Design the piece that joins a robot's wrist to its forearm tube, and that lets the wrist come off in service. On the wrist's face it meets a Ø48 mm bore, eight M3 threads on Ø64 mm (first at 33.75°) and a 3 mm dowel at 101.25° that stands out by 4 mm. The tube butts against the same face; it is bored to Ø77 mm for 25 mm, its wall there grows from 1.5 mm at the face to 2.5 mm from 8 mm on, and once it is on, nothing inside it can be reached. Screw heads may show on the tube over 240° of its girth only. A wire bundle passes through the middle, the wrist joint's peak torque is 28 N m, and 100 are needed a year.

The tube hides the wrist's screws, so the joint is made in two steps. The spigot is screwed to the wrist first; then the tube slides over it, dry, and is held by screws from outside. Taking those out frees the whole wrist.

It is turned from 6061-T6 hollow bar, drilled and anodised. The outside is Ø76.96 mm, 0.02 mm a side under the bore, and 24 mm long. A pilot of Ø47.96 mm centres it on the wrist.

The first 14 mm are a thick ring. Eight M3 screws pass through it lengthwise, and six M3 threads enter it from the side, 10 mm from the face. The side threads sit midway between the long screws, so the two sets miss each other, and they span 225°. In twist each carries 28 / (6 × 0.0385) = 121 N. Beyond the ring a 3 mm wall is enough to guide the tube. The smallest opening, Ø42 mm, passes the wires.

CAD program (CadQuery, mm):

```python
"""Forearm spigot."""

import cadquery as cq

PILOT = 3
SLIP = 0.02
EDGE = 0.4

PILOT_R = 24  # housing
BOLT, BOLTS, BOLT_R, DOWEL = 3, 8, 32, 3  # output flange
FOREARM_R = 41
TUBE_SPIGOT = 24
SPIGOT_PLATE = 14
SPIGOT_WALL = 3
FOREARM_WALL = 3
TUBE_SEAT = 0.5
CLEAR = {3: 3.4}

WRIST_SPIGOT_R = FOREARM_R - FOREARM_WALL + TUBE_SEAT - SLIP
WRIST_SPIGOT_BORE_R, WRIST_SCREW_AT = 27, 10
WRIST_SCREW_ANGLES = [360 * (k + 0.25) / BOLTS for k in range(-3, 3)]
FOREARM_SPIGOT_PROFILE = [
    (PILOT_R - 3, -PILOT + EDGE),
    (PILOT_R - 3 + EDGE, -PILOT),
    (PILOT_R - SLIP - EDGE, -PILOT),
    (PILOT_R - SLIP, -PILOT + EDGE),
    (PILOT_R - SLIP, 0),
    (WRIST_SPIGOT_R, 0),
    (WRIST_SPIGOT_R, TUBE_SPIGOT - 1),
    (WRIST_SPIGOT_R - 1, TUBE_SPIGOT),
    (WRIST_SPIGOT_R - SPIGOT_WALL, TUBE_SPIGOT),
    (WRIST_SPIGOT_R - SPIGOT_WALL, SPIGOT_PLATE),
    (WRIST_SPIGOT_BORE_R + 1, SPIGOT_PLATE),
    (WRIST_SPIGOT_BORE_R, SPIGOT_PLATE - 1),
    (WRIST_SPIGOT_BORE_R, SPIGOT_WALL),
    (PILOT_R - 3 + 1, SPIGOT_WALL),
    (PILOT_R - 3, SPIGOT_WALL - 1),
]

piece = (
    cq.Workplane("XZ")
    .polyline(FOREARM_SPIGOT_PROFILE)
    .close()
    .revolve(360, (0, 0, 0), (0, 1, 0))
)

# The ring of screws that joins two links.
link_screws = (
    cq.Workplane("XY")
    .polarArray(BOLT_R, 360 * 0.75 / BOLTS, 360, BOLTS)
    .circle(CLEAR[BOLT] / 2)
    .extrude(SPIGOT_PLATE)
)
link_dowel = (
    cq.Workplane("XY")
    .center(BOLT_R, 0)
    .circle((DOWEL + 0.1) / 2)
    .extrude(DOWEL + 2)
    .rotate((0, 0, 0), (0, 0, 1), 90 + 90 / BOLTS)
)
piece = piece.cut(link_screws).cut(link_dowel)

# Tapped cross holes through the wall
wrist_screw = (
    cq.Workplane("YZ", origin=(WRIST_SPIGOT_BORE_R - 1, 0, WRIST_SCREW_AT))
    .circle(BOLT / 2)
    .extrude(WRIST_SPIGOT_R - WRIST_SPIGOT_BORE_R + 2)
)
for angle in WRIST_SCREW_ANGLES:
    piece = piece.cut(wrist_screw.rotate((0, 0, 0), (0, 0, 1), angle))

result = piece
```
